A touch monitor stands over the sloping back of a robot's housing. This bracket joins it to a mount that is already on the slope. Datum: the slope's surface under the monitor's middle; y runs down the slope.

- The mount is an upright channel with outer faces 95.2 mm apart and 21 mm high. Each face has two M4 threads, 70 mm apart, 13 mm above the slope.
- The monitor weighs 0.85 kg and measures 278 x 162 mm. Its flat back is 26 mm above the slope, with four M4 threads on a 75 mm square.
- Its 5 mm lead leaves the back at y = 25 and goes straight down into the housing.
- Operators press on its edge with up to 50 N.
- Monitor and bracket are joined on the bench, then set on the mount and fixed from both sides.
- Outdoors, 200 a year.

The bracket has to slip over the mount with the monitor already on it, so it is a channel too, open downward. I laser-cut it from 2 mm 5052 aluminium, make two bends and powder coat it.

It is 100 mm wide outside and 96 mm inside, which leaves 0.4 mm at each leg; the screws draw the legs in. The legs are 21 mm long and stop 5 mm above the slope. The centres of their 4.5 mm holes lie 8 mm from the edge.

The top is 100 mm square, enough for the 75 mm screw pattern. A 22 mm hole at y = 25 lets the monitor's lead through.

A 50 N press at the edge, 139 mm out, loads the nearer leg with 50 x 189 / 100 = 95 N. At the monitor's screws, 11.5 mm from that leg, the top sees 95 x 11.5 / 61 mm³ = 18 MPa, so 2 mm is ample.

The model, in FreeCAD:

```python
"""Display bracket. ."""

import FreeCAD as App
import Part
from FreeCAD import Vector

CLEAR = {2: 2.4, 3: 3.4, 4: 4.5, 5: 5.5, 6: 6.6, 8: 9}  # ISO 273 clearance holes
SHEET = 2
MONITOR_LIFT = 26
MONITOR_PLUG_Y = 25
VESA = 75
SADDLE = 100
SADDLE_LEG = 21
SADDLE_PITCH = 70
SADDLE_SCREW_Z = 13
GROMMET_HOLE = 22


def block(width, top, radius):
    """A block from the foot up to top, with its two long top edges rounded."""
    box = Part.makeBox(width, SADDLE, top - foot, Vector(-width / 2, -SADDLE / 2, foot))
    edges = [e for e in box.Edges
             if abs(e.CenterOfMass.z - top) < 1e-6 and abs(abs(e.CenterOfMass.x) - width / 2) < 1e-6]
    return box.makeFillet(radius, edges)


VESA_SCREWS = [(i * VESA / 2, j * VESA / 2) for i in (1, -1) for j in (1, -1)]
SADDLE_SEATS = [(j * SADDLE_PITCH / 2, SADDLE_SCREW_Z) for j in (1, -1)]

x, foot = SADDLE / 2, MONITOR_LIFT - SADDLE_LEG
piece = block(SADDLE, MONITOR_LIFT, 2 * SHEET).cut(block(SADDLE - 2 * SHEET, MONITOR_LIFT - SHEET, SHEET))

holes = []
for spots, d in ((VESA_SCREWS, CLEAR[4]), ([(0, MONITOR_PLUG_Y)], GROMMET_HOLE)):
    for spot in spots:
        holes.append(Part.makeCylinder(d / 2, MONITOR_LIFT + 1, Vector(*spot, 0)))
# the saddle screw holes go through both legs
for y, z in SADDLE_SEATS:
    holes.append(Part.makeCylinder(CLEAR[4] / 2, SADDLE + 2, Vector(-x - 1, y, z), Vector(1, 0, 0)))

result = piece.cut(holes).removeSplitter()
Part.show(result)
```
